- Holds a helical pinion on a 22 mm keyed shaft, against the shaft's shoulder.
- Datum: the floor of a recess in the pinion's end, 31 mm diameter and 7.5 mm deep. The shaft's end stops 0.5 mm short of that floor, and has an M8 thread in its centre.
- Nothing may stand out of the recess: the pinion's end runs 2 mm over a metal face.
- The rack pushes the pinion along its shaft, either way. At a peak tooth force of 2,714 N and a helix of 19.5°, that is 960 N.
- It turns with the pinion, up to 300 rpm, with reversals.
- Two in each machine, so 120 a year.

Since the shaft ends 0.5 mm below the recess floor, a flat disc over both presses only on the pinion and draws it to the shoulder. A 30 mm disc fits the 31 mm recess and bears on a ring from 22 to 30 mm, about 310 mm² without the keyway. The 960 N thrust is then 3 MPa.

The screw's head has to disappear, so the disc is countersunk for an M8. The cone is 4.5 mm deep, and in 6.35 mm plate 1.85 mm of straight hole is left under it. The disc still lies 1.15 mm inside the pinion's end.

S355 plate is strong enough for a screw head that wedges outward. It is laser-cut, drilled and countersunk, then blackened, which adds almost no thickness.

The model, in build123d:

```python
"""Pinion washer."""

from build123d import *

CLEAR = {3: 3.4, 4: 4.5, 5: 5.5, 6: 6.6, 8: 9}
SUNK_HEAD = {3: 6.8, 5: 11.2, 8: 18}  # ISO 10642
END_WASHER_D = 30
END_WASHER_T = 6.35
UP = (0, 0, 1)
ON, UNDER = (Align.CENTER, Align.CENTER, Align.MIN), (Align.CENTER, Align.CENTER, Align.MAX)


def seats(points, way=UP):
    """Places on a face that looks along way."""
    return [Plane(origin=p, z_dir=way).location for p in points]


def drill(places, d, depth):
    with Locations(*places):
        Cylinder(d / 2, depth, align=UNDER, mode=Mode.SUBTRACT)


def countersink(places, m, through):
    drill(places, CLEAR[m], through)
    with Locations(*places):
        Cone(CLEAR[m] / 2, SUNK_HEAD[m] / 2, (SUNK_HEAD[m] - CLEAR[m]) / 2, align=UNDER, mode=Mode.SUBTRACT)


def disc(d, z0, z1, mode=Mode.ADD):
    with Locations((0, 0, z0)):
        Cylinder(d / 2, z1 - z0, align=ON, mode=mode)


with BuildPart() as washer:
    disc(END_WASHER_D, 0, END_WASHER_T)
    countersink(seats([(0, 0, END_WASHER_T)]), 8, END_WASHER_T)

result = washer.part
```
